A lifting arm runs on two profile rails, one on each of two welded steel columns. This piece gives a rail its true seat on a column that is neither flat nor straight enough.

- Column: 120 mm square tube, 8 mm wall, with 96 mm of flat face.
- Rail: 600 mm long, 34 mm wide, held by eight M8 x 30 screws in one row at 80 mm pitch, centred on its length. 17 mm of each screw lies in the rail.
- The rail needs a straight edge to lie against.
- The carriage runs 7.5 mm above the rail's base and is wider than the rail.
- The rail's base may stand up to 30 mm off the column.
- Moment on each rail: 0.6 kN m in work, 1.3 kN m in a rare overload.
- 60 a year.

Milling the 8 mm tube wall flat would thin it and leave the rail's M8 screws less than 8 of thread. A 60 wide S235 bar is therefore welded to the column first, and its seat is cut afterwards. Both columns' bars are machined in one set-up, which brings the two rails into line.

The seat stands 25 off the column. The M8 holes go right through it, and each screw finds 13 of thread, 1.6 times its diameter. The end holes lie 20 from the bar's ends.

Along one side a ledge 13 wide and 5 high is left standing as the rail's reference edge. It stays 2.5 below the carriage. At 60, the bar leaves 18 of flat column on each side for the weld. Paint covers all but the machined faces.

The part in FreeCAD (millimetres):

```python
"""Rail bar, drawn lying flat: z = 0 is the face on the column, y runs up the column from the middle of the bar."""

import FreeCAD as App
import Part
from FreeCAD import Vector

RAIL_L = 600
RAIL_BAR_W = 60
RAIL_BAR_T = 25
RAIL_LEDGE = 5
RAIL_W = 34
RAIL_PITCH = 80
RAIL_HOLES = [(0, (k - 3.5) * RAIL_PITCH) for k in range(8)]


def drill(shape, points, d, depth):
    return shape.cut([Part.makeCylinder(d / 2, depth, Vector(x, y, 0)) for x, y in points])


def block(x, y, z):
    """A box between the limits given for each axis."""
    return Part.makeBox(x[1] - x[0], y[1] - y[0], z[1] - z[0], Vector(x[0], y[0], z[0]))


part = block((-RAIL_BAR_W / 2, RAIL_BAR_W / 2), (-RAIL_L / 2, RAIL_L / 2), (0, RAIL_BAR_T))
part = part.fuse(block((-RAIL_BAR_W / 2, -RAIL_W / 2), (-RAIL_L / 2, RAIL_L / 2), (RAIL_BAR_T, RAIL_BAR_T + RAIL_LEDGE)))  # the rail's reference edge
part = part.removeSplitter()
part = drill(part, RAIL_HOLES, 8, RAIL_BAR_T)

result = part
Part.show(result)
```
